One control glove is being made for a left hand, and this is the panel over the back of it. Wires and a small connector will be sewn on it. Datum: x along the hand, y towards the thumb, z = 0 in the hand's middle plane.

- The hand over the glove is a flat oval: at x = 14, 56 mm wide (y = 19.6 to 75.6) and 44 mm thick; at x = 100, 87 mm wide (y = 11.5 to 98.5) and 21 mm thick.
- A palm panel meets it edge to edge at z = 0, and a cuff at x = 14.
- Finger tubes of 10.5 mm radius start at x = 100, at y = 22, 44, 66 and 88. The panel must also reach in between them.
- The thumb's tube has the same radius. Its axis passes through x = 83, y = 106, at 33° to x.
- It must stretch with the moving hand.

Spandex 0.5 mm thick stretches with the hand and is cut flat. A flat panel can only take a shape that unrolls, so the hand is treated as flats joined by cones between the wrist's oval and the knuckles' oval, with no double curve.

The panel ends at the middle plane. The hand's form is the same on both sides of that plane, so this panel is the palm panel mirrored, and one pattern cuts both. The edges carry no seam allowance, because they are joined edge to edge in flat seams that don't press on the skin.

The thumb's tube cuts a bay into the thumb side. At the knuckles, three tongues 14 mm long reach in between the fingers and slope inwards at 35°. They end about 2.5 mm from the middle plane, close to those of the palm panel.

The model, in CadQuery:

```python
"""Glove back."""

import math
import cadquery as cq

WRIST_ROLL = 30
CLOTH = 0.5
WRIST_R, WRIST_WIDTH, WRIST_REACH = 22, 56, 48
WRIST_LOW = WRIST_REACH * math.cos(math.radians(WRIST_ROLL)) - WRIST_R
WRIST_HIGH = WRIST_LOW + WRIST_WIDTH
WRIST = (14, WRIST_LOW, WRIST_HIGH, WRIST_R)  # a section of the hand: x, lower edge, upper edge, half thickness
FINGER_R = 10.5
KNUCKLE_X = 100
FINGERS = {"index": 88, "middle": 66, "ring": 44}
LITTLE_AT = 22
KNUCKLES = (KNUCKLE_X, LITTLE_AT - FINGER_R, FINGERS["index"] + FINGER_R, FINGER_R)
WEB_ANGLE, WEB_LENGTH = 35, 14  # the tongues of cloth between the fingers
THUMB_TIP, THUMB_ANGLE, THUMB_LENGTH = (83, 106), 33, 73  # the middle of the stall's mouth; its slant; how far back it is cut into the hand


def sin(degrees):
    return math.sin(math.radians(degrees))


def cos(degrees):
    return math.cos(math.radians(degrees))


THUMB_SEAT = cq.Plane(
    origin=(*THUMB_TIP, 0),
    xDir=(sin(THUMB_ANGLE), -cos(THUMB_ANGLE), 0),
    normal=(cos(THUMB_ANGLE), sin(THUMB_ANGLE), 0),
)
WEB_PLANE = cq.Plane(
    origin=(KNUCKLE_X, 0, FINGER_R),
    xDir=(cos(WEB_ANGLE), 0, -sin(WEB_ANGLE)),
    normal=(sin(WEB_ANGLE), 0, cos(WEB_ANGLE)),
)


def hand():
    """From the wrist to the knuckles: two flats between two cones, so that it unrolls. X along the hand, Y toward the thumb, Z out of the palm."""
    sections = cq.Workplane("YZ")
    for x, low, high, half in (WRIST, KNUCKLES):
        section_plane = cq.Workplane("YZ", origin=(x, (low + high) / 2, 0))
        sections = sections.copyWorkplane(section_plane).slot2D(high - low, 2 * half)
    return sections.loft(ruled=True)


def thicken(face):
    return cq.Solid.makeSolid(face.thicken(-CLOTH).Shells()[0])


def make_glove_palm():
    thumb = cq.Workplane(THUMB_SEAT).circle(FINGER_R).extrude(-THUMB_LENGTH)
    upper_half = cq.Workplane("XY").box(400, 400, 100, centered=(True, True, False))
    last = hand().cut(thumb).intersect(upper_half)
    skin = last.faces().filter(lambda face: face.normalAt().z > 0.1)
    cloth = skin.each(thicken, combine=False).combine()

    # a tongue between each two fingers
    fingers = (
        cq.Workplane(WEB_PLANE)
        .pushPoints([((FINGER_R - CLOTH * cos(WEB_ANGLE)) / sin(WEB_ANGLE), y) for y in (*FINGERS.values(), LITTLE_AT)])
        .ellipse(FINGER_R / sin(WEB_ANGLE), FINGER_R)
        .extrude(-CLOTH)
    )
    tongues = (
        cq.Workplane(WEB_PLANE)
        .center(0, LITTLE_AT)
        .rect(WEB_LENGTH, FINGERS["index"] - LITTLE_AT, centered=False)
        .extrude(-CLOTH)
        .cut(fingers)
    )
    return cloth.union(tongues)


palm = make_glove_palm()
result = palm.mirror("XY")
```
